- Closes the oil-filled gear case of a robot's forearm and holds the upper shaft ends. 1,000 a year.
- Datum: joint face; x from the output axis to the motor, z out of the case; −y is up when the forearm is level, but leans 10° away from the motor.
- Output hub at x = 0: 80 mm, passing out through an 80 x 100 x 10 seal.
- Idler at 139.5: a 182 mm wheel standing 5 mm proud. Its bearing sleeve, 60 x 15 with an 80 x 3 flange, is centred at y = −0.2, flange seat at 12.4 mm, held by one M4 35 mm from its centre, toward +y. Peak load 15 kN.
- Motor pinion at 240: 25 mm across and standing 7 mm proud, with an 18 mm journal ending at 26 mm, in a 24 x 16 needle bearing; under 7 kN.
- Case: M8 at (−123, ±57), (−35, ±131), (80, ±126), (165, ±114), (254, ±102), (331, ±48); 8 mm pins at (122, ±120).
- Outside: a cable hood, 198 mm across, on four M6, 76 mm round (−4, 26), at 30°, 170°, 235° and 320°; an M16 x 1.5 breather.

This cover is half a bearing housing, so it must be stiff and sit exactly. A356, sand-cast, gives 32 mm of depth at little weight. On the sleeve's seat the peak is 15,000 / (60 × 15) = 17 MPa, which aluminium bears easily.

The outline follows the two outer axes, with radii of 146 and 113 mm. Inside, a pocket 8.4 mm deep clears the proud wheel, and a smaller one the pinion. Sleeve and needle bearing sit beyond their floors, with 4 to 6 mm of metal left behind them, so both bores are blind and can't leak. The seal sits against a lip in a 24 mm deep bore.

All the bores open toward the joint face, so one clamping can cut them true to the two pin holes. Cast notches sink the twelve screw heads until they clamp only 10 mm. The breather stands at the edge, clear of the hood.

The model, in FreeCAD:

```python
"""Gear cover."""

import math
import FreeCAD as App
import Part
from FreeCAD import Vector

STOCK = 3  # on cast faces that are machined
DRAFT = 1.5
LEAD_IN = 0.8
DRILL_POINT = 0.3  # height of the 118 degree point, in diameters
PITCH = {4: 0.7, 6: 1}
HERE, FLIP = App.Rotation(), App.Rotation(Vector(1, 0, 0), 180)


def polar(radius, angle):
    return radius * math.cos(math.radians(angle)), radius * math.sin(math.radians(angle))


def both_sides(half):
    """The upper half of a set of points, mirrored about x."""
    return [*half, *[(x, -y) for x, y in reversed(half)]]


def spun(place, profile):
    """A profile in radius and z, revolved about the place's z."""
    points = [Vector(r, 0, z) for r, z in profile]
    face = Part.Face(Part.makePolygon(points + points[:1]))
    return face.revolve(Vector(0, 0, 0), Vector(0, 0, 1), 360).transformed(place.toMatrix())


def recess(x, y, z, d, depth, fit=True):
    """A bore with a flat floor, upwards from z; a fit has a lead-in."""
    r = d / 2
    mouth = [(r, -LEAD_IN), (r + LEAD_IN + 0.2, 0.2)] if fit else [(r, 0.2)]
    return spun(App.Placement(Vector(x, y, z), FLIP), [(0, -depth), (r, -depth), *mouth, (0, 0.2)])


def stepped(place, d, drill, full, depth):
    """A drilled hole, threaded or reamed to d over the length full."""
    r, core = d / 2, drill / 2
    return spun(place, [(0, -depth - DRILL_POINT * drill), (core, -depth), (core, -full), (r, -full), (r, 2), (0, 2)])


def tapped(place, d, engaged, depth=0, pitch=0):
    pitch = pitch or PITCH[d]
    length = math.ceil(engaged + 2 * pitch)
    return stepped(place, d, round(d - pitch + 0.001, 1), length, depth or math.ceil(length + 2 * pitch))


SPOT_DEPTH = 2
CASE_DEPTH = 70
RIM_INSET = 10
IDLER_SHOULDERS, IDLER_FLOAT = (1, 77), 0.4
WHEEL_R, MOTOR_R = 146, 113  # the outside radii round the wheel and the motor
IDLER_X = 3 * (80 + 13) / 2
MOTOR_X = IDLER_X + 1.5 * (120 + 14) / 2
FIRST_WHEEL_TIP_D = 1.5 * (120 + 2 - 2 * 0.3)
LEAN = math.asin((WHEEL_R - MOTOR_R) / MOTOR_X)


def flank(x):
    """The middle of the straight rim."""
    return x, round((WHEEL_R - RIM_INSET) / math.cos(LEAN) - x * math.tan(LEAN), 1)


front = [polar(WHEEL_R - RIM_INSET, angle) for angle in (155, 105)]
rear = [(MOTOR_X + x, y) for x, y in (polar(MOTOR_R - RIM_INSET, angle) for angle in (82, 28))]
SCREWS = both_sides([*front, flank(80), flank(165), *rear])
DOWELS = both_sides([flank(122)])

COVER_POCKET = sum(IDLER_SHOULDERS) + IDLER_FLOAT - CASE_DEPTH  # the first stage reaches into the cover
NEEDLE_BEARING_OD = 24  # outside diameter, once pressed in
NEEDLE_BEARING_L = 16  # width
ECCENTRIC = 0.2
SLEEVE_D = 60
SLEEVE_L = 15
SLEEVE_FLANGE_D = 80
SLEEVE_SUNK = 4
SLEEVE_R = 35

GEAR_COVER_T, COVER_GRIP = 32, 10
HOOD_CENTRE = (-4, 26)
HOOD_SCREWS = [polar(76, angle) for angle in (30, 170, 235, 320)]


def outline(z):
    """Two circles on the x axis and their tangents, drafted from the cast face below the joint face."""
    inset = (z + STOCK) * math.tan(math.radians(DRAFT))
    r0, r1 = WHEEL_R - inset, MOTOR_R - inset
    s, c = math.sin(LEAN), math.cos(LEAN)
    a, b = Vector(r0 * s, r0 * c, z), Vector(MOTOR_X + r1 * s, r1 * c, z)
    a2, b2 = Vector(a.x, -a.y, z), Vector(b.x, -b.y, z)
    return Part.Wire([
        Part.LineSegment(a, b).toShape(),
        Part.Arc(b, Vector(MOTOR_X + r1, 0, z), b2).toShape(),
        Part.LineSegment(b2, a2).toShape(),
        Part.Arc(a2, Vector(-r0, 0, z), a).toShape(),
    ])


def notch_outline(z, width=19, height=40):
    """A cast pocket for a screw head, open towards +x; it widens upwards."""
    r = width / 2 - (height - z) * math.tan(math.radians(DRAFT))
    k = r * math.sqrt(0.5)
    p = [Vector(x, y, z) for x, y in ((60, -1 - r), (60, 1 + r), (-1, 1 + r), (-1 - r, 1), (-1 - r, -1), (-1, -1 - r))]
    return Part.Wire([
        Part.LineSegment(p[0], p[1]).toShape(),
        Part.LineSegment(p[1], p[2]).toShape(),
        Part.Arc(p[2], Vector(-1 - k, 1 + k, z), p[3]).toShape(),
        Part.LineSegment(p[3], p[4]).toShape(),
        Part.Arc(p[4], Vector(-1 - k, -1 - k, z), p[5]).toShape(),
        Part.LineSegment(p[5], p[0]).toShape(),
    ])


# the casting, from the joint face at z = 0
cover = Part.makeLoft([outline(0), outline(GEAR_COVER_T)], True, True)
cover = cover.makeFillet(14, [e for e in cover.Edges if e.CenterOfMass.z > GEAR_COVER_T - 0.01])
cover = cover.cut(Part.makeCone(42, 43.6, 40, Vector(0, 0, -STOCK - 1)))

pocket = Part.makeLoft([notch_outline(0), notch_outline(40)], True, True)
floor = COVER_GRIP + SPOT_DEPTH
for x, y in SCREWS:
    angle = math.degrees(math.atan2(y, x - min(max(x, 0), MOTOR_X)))
    place = App.Placement(Vector(x, y, floor), App.Rotation(Vector(0, 0, 1), angle))
    cover = cover.cut(pocket.transformed(place.toMatrix()))

recesses = [
    recess(IDLER_X, 0, 0, FIRST_WHEEL_TIP_D + 4, COVER_POCKET, fit=False),  # wheel pocket
    recess(MOTOR_X, 0, 0, 38, COVER_POCKET, fit=False),  # pinion pocket
    recess(MOTOR_X, 0, COVER_POCKET, NEEDLE_BEARING_OD - 0.03, NEEDLE_BEARING_L + 2),  # needle seat
    recess(IDLER_X, -ECCENTRIC, COVER_POCKET, SLEEVE_FLANGE_D + 2, SLEEVE_SUNK, fit=False),  # sleeve recess
    recess(IDLER_X, -ECCENTRIC, COVER_POCKET + SLEEVE_SUNK, SLEEVE_D, SLEEVE_L + 0.2),  # sleeve seat
    recess(0, 0, 0, 100, 24),  # seal seat
]
for tool in recesses:
    cover = cover.cut(tool)
cover = cover.removeSplitter()

# sleeve screw
holes = [tapped(App.Placement(Vector(IDLER_X, SLEEVE_R - ECCENTRIC, COVER_POCKET + SLEEVE_SUNK), FLIP), 4, 7)]
# dowels
holes += [stepped(App.Placement(Vector(x, y, 0), FLIP), 8, 7.8, 9, 11) for x, y in DOWELS]
# screws
for x, y in SCREWS:
    holes.append(spun(
        App.Placement(Vector(x, y, floor), HERE),
        [(0, -floor - 2), (4.5, -floor - 2), (4.5, -SPOT_DEPTH), (7.5, -SPOT_DEPTH), (7.5, 2), (0, 2)],
    ))
# hood screws
for x, y in HOOD_SCREWS:
    holes.append(tapped(App.Placement(Vector(HOOD_CENTRE[0] + x, HOOD_CENTRE[1] + y, GEAR_COVER_T), HERE), 6, 12))
# breather
holes.append(tapped(App.Placement(Vector(-8, -116, GEAR_COVER_T), HERE), 16, 14, GEAR_COVER_T + 2, 1.5))

for tool in holes:
    cover = cover.cut(tool)

result = cover.removeSplitter()
Part.show(result)
```
